A grease-filled worm gear case rides on a 160 mm tube, and this part closes one side of it and holds the bearing, 160 × 200 × 20, between case and tube. Measured from the tube's axis, the case's face is 252 mm wide and runs from 126 below to 200.5 above, with its lower corners cut off by 42; it has a round opening of 242, a worm chamber 100 wide that reaches up to 179.5, and M8 threads at (±116, ±78), (±78, ±116) and (±66, 190). The bearing's inner end must lie 6 mm inside that face, a cable window in the tube starts 32 mm outside it, the bearing carries up to 14 kN radially, and four are needed a year. The tube, with a flange of 198 on it, is passed through the fitted lid before the bearing goes in, and a shoulder on the tube stops the bearing's inner end.

The lid must put the bearing true to the case, so a 6 mm spigot of 241.95 enters the 242 opening, and the bearing's seat is bored through the same piece. I mill it from 6061 plate in two set-ups; four a year don't justify a casting.

The flange follows the case's outline and is 8 mm thick, enough for ten M8 screws and a bed of sealant. The bearing needs more length than that, so a boss of 220 rises to 23 mm above the case's face. It leaves 10 mm of wall round the seat and stops 9 mm short of the cable window. At 14 kN the seat is pressed with 14,000 / (200 × 20) = 3.5 MPa.

The seat is 0.02 under 200 for a light press. A groove of 204 just outside the bearing takes a snap ring, and a chamfer at the mouth leads the bearing in.

CAD program (CadQuery, mm):

```python
"""Case lid."""

import cadquery as cq

BORE_LEAD = 0.8
SLIP = 0.05
TIGHT = 0.02
CLEAR = {3: 3.4, 4: 4.5, 5: 5.5, 6: 6.6, 8: 9, 10: 11}  # ISO 273 medium
SNAP_RING = {32: (1.2, 33, 1.3), 42: (1.5, 43.2, 1.6), 52: (1.5, 53.5, 1.6), 200: (3, 204, 3.15)}  # type SB, without lugs, for thin section bearings


def corners(x, y, at=(0, 0)):
    return [(at[0] + i * x, at[1] + j * y) for i in (1, -1) for j in (1, -1)]


CASE_BEARING = (160, 200, 20)
GEAR_D = 5 * 45
WORM_D = 60
CENTRES = (GEAR_D + WORM_D) / 2
CASE = dict(half=126, top=CENTRES + 58, corner=42, room=242,
            screws=corners(116, 78) + corners(78, 116) + [(s * 66, 190) for s in (1, -1)])
CASE_LID = dict(spigot=6, t=8, boss=220, high=23)


def clip_groove(bore, z, table=SNAP_RING):
    """The groove of a bore circlip that stands on z."""
    _, d, w = table[bore]
    return cq.Workplane("XY", origin=(0, 0, z)).circle(d / 2).extrude(w)


def case_outline():
    """x lies along the worm, and y is up from the tube's axis."""
    half, top = CASE["half"], CASE["top"]
    inset = half - CASE["corner"]
    return cq.Workplane("XY").polyline(
        [(inset, -half), (half, -inset), (half, top), (-half, top), (-half, -inset), (-inset, -half)]
    ).close()


spigot, t, boss, high = (CASE_LID[k] for k in ("spigot", "t", "boss", "high"))
_, seat, width = CASE_BEARING

lid = (
    case_outline().extrude(t)
    .edges("|Z").fillet(6)
    .union(cq.Workplane("XY").circle((CASE["room"] - SLIP) / 2).extrude(-spigot))
    .union(cq.Workplane("XY", origin=(0, 0, t)).circle(boss / 2).extrude(high - t))
    .cut(cq.Workplane("XY", origin=(0, 0, -spigot)).circle((seat - TIGHT) / 2).extrude(high + spigot))
    .faces(">Z").edges(cq.selectors.RadiusNthSelector(0)).chamfer(BORE_LEAD)
    .cut(clip_groove(seat, width - spigot))
    .cut(cq.Workplane("XY").pushPoints(CASE["screws"]).circle(CLEAR[8] / 2).extrude(t))
)

result = lid
```
